The lower end of a scissor lift hinges on one long shaft, which is yours. Positions are across the machine, from its middle.

Four frame ears, each 12 mm thick with a 40 mm reamed hole, stand at ±291 and ±319. Between the inner pair turns the scissor's tube, on bronze bushes of 40 mm bore centred at ±263. On the right, against the outer ear's outside face at 325, sits a welded collar, 26 mm long, bored 40, with a 10.5 mm cross hole through its middle.

The lift cylinder pushes the scissor against the shaft with up to 110 kN, almost level, each time the deck starts to rise. The shaft must not turn or creep out, and has to go in from the right with everything else in place. It lives in dust and spray. Sixty a year.

Each end of the scissor's tube passes 55 kN to the ear beside it, 28 mm away. On a 40 mm shaft that bends 1.54 kNm over 6,250 mm³, or 246 MPa. Mild steel would be past its limit, so I take 42CrMo4, induction-hardened and ground, which also gives the bushes a hard running face.

It stays a plain bar, because anything thicker than 40 mm would not pass the ears. Bright bar is sawn to 680 mm: 650 over the outer ears, 4 mm standing out on the left, and 26 through the collar. The diameter is ground to 39.92 mm, for 0.08 mm of play.

A 10.5 mm cross hole, 13 mm from the right end, lines up with the collar's. One M10 bolt then stops both turning and creeping, so the wear falls on the bushes. Both ends have a 1 mm chamfer to find the next hole. Zinc plating keeps rust off.

The part in CadQuery (millimetres):

```python
"""Base shaft, along z from the machine's middle; its right end, with the cross hole, is toward -z."""

import cadquery as cq

PLATE = 12
PIN_PLAY = 0.08
PIN_TIP = 4
COLLAR_L, CROSS_HOLE = 26, 10.5  # a cross bolt holds each scissor shaft in a welded collar
BIG_PIN = 40
EAR_X = (291, 319)

d, grip = BIG_PIN, 2 * EAR_X[1] + PLATE

shaft = (
    cq.Workplane("XY", origin=(0, 0, grip / 2 + PIN_TIP))
    .circle((d - PIN_PLAY) / 2)
    .extrude(-(grip + PIN_TIP + COLLAR_L))
    .edges("%CIRCLE")
    .chamfer(1)
)
cross_hole = (
    cq.Workplane("XZ")
    .center(0, -(grip + COLLAR_L) / 2)
    .circle(CROSS_HOLE / 2)
    .extrude(d, both=True)
)

result = shaft.cut(cross_hole)
```
